Four of these posts carry the tray rack on a mobile laboratory robot, which makes 480 a year. Each stands on a foot plate that holds it by a single M6 screw from below, ends level with the top shelf 702.3 mm higher, and has at most 16 mm of width between the shelves' ends and the rack's outer side. Shelf brackets bear on its inner face with one M4 screw each, at 117.6 mm above the foot and three more times at 185 mm pitch; loaded shelves weigh about 4 kg each, and the robot brakes at 1.5 m/s².

Square bar needs no shaping here, only a saw and a drill. I take 15.875 mm bar of 6061-T6, which uses the width that is free, and cut it to 702.3 mm.

Braking loads it most. Four shelves of 4 kg at 1.5 m/s² push with 24 N, on average about 0.4 m up. Shared by four posts that is some 2.5 Nm each, or 4 MPa in the bar. The screw below sees 2.5 Nm over half the bar's width, about 320 N, which an M6 holds by its preload.

The bar is solid, so the threads are cut straight into it: M6, 15 mm deep, in the lower end, and four M4 holes right through, where a tap runs out freely. A tube would need inserts at five places. Powder coating protects it from cleaning agents.

One screw at the foot gives little stiffness against sway, so I want to test that with a full rack.

The model, in FreeCAD:

```python
"""Upright."""

import FreeCAD as App
import Part
from FreeCAD import Vector

DECK_Z = 740
OVER = App.Placement(Vector(0, 0, 0), App.Rotation(Vector(1, 0, 0), 180))
TO_LEFT = App.Rotation(Vector(0, 1, 0), -90)
PITCH = {2: 0.4, 3: 0.5, 4: 0.7, 5: 0.8, 6: 1, 8: 1.25, 10: 1.5}


def tapped(places, size, length):
    pitch = PITCH[size]
    bore = drill_shape(size, length + 2.5 * pitch, length, pitch)  # goes down -z from its place
    return [bore.transformed(at.toMatrix()) for at in places]


def tapped_through(places, size, wall):
    return tapped(places, size, wall + 2.2 * PITCH[size])


def block(x, y, z, radius):
    """A box between pairs of coordinates, its upright edges rounded."""
    box = Part.makeBox(x[1] - x[0], y[1] - y[0], z[1] - z[0], Vector(x[0], y[0], z[0]))
    upright_edges = [e for e in box.Edges if e.BoundBox.ZLength > (z[1] - z[0]) / 2]
    return box.makeFillet(radius, upright_edges)


def both(half):
    return -half, half


def drill_shape(d, depth, thread, pitch):
    core = d - pitch
    major = Part.makeCylinder(d / 2, thread + 0.2, Vector(0, 0, -thread))
    minor = Part.makeCylinder(core / 2, depth - thread, Vector(0, 0, -depth))
    tip = Part.makeCone(0, core / 2, 0.3 * core, Vector(0, 0, -depth - 0.3 * core))
    return major.multiFuse([minor, tip]).removeSplitter()


def drill(shape, bores):
    """Cuts the holes; threads are plain, at the major diameter."""
    for bore in bores:
        shape = shape.cut(bore)
    return shape


BAR = 15.875
RAIL = 12.7
SHELF = 3.04
RACK_HEIGHT_Z = 1455
LEVELS = 4
LEVEL_PITCH = 185
LEVEL_Z = [RACK_HEIGHT_Z - LEVEL_PITCH * k for k in range(LEVELS)][::-1]
UNDER_RAIL = -SHELF - RAIL
ANGLE_SCREW = 14
UPRIGHT_LENGTH = RACK_HEIGHT_Z - DECK_Z - RAIL
UPRIGHT_HOLES = (tapped_through([App.Placement(Vector(-BAR / 2, 0, z + UNDER_RAIL - ANGLE_SCREW - DECK_Z - RAIL), TO_LEFT)
                                 for z in LEVEL_Z], 4, BAR)
                 + tapped([OVER], 6, 15))

upright = block(both(BAR / 2), both(BAR / 2), (0, UPRIGHT_LENGTH), 1)
upright = drill(upright, UPRIGHT_HOLES)

result = upright
Part.show(result)
```
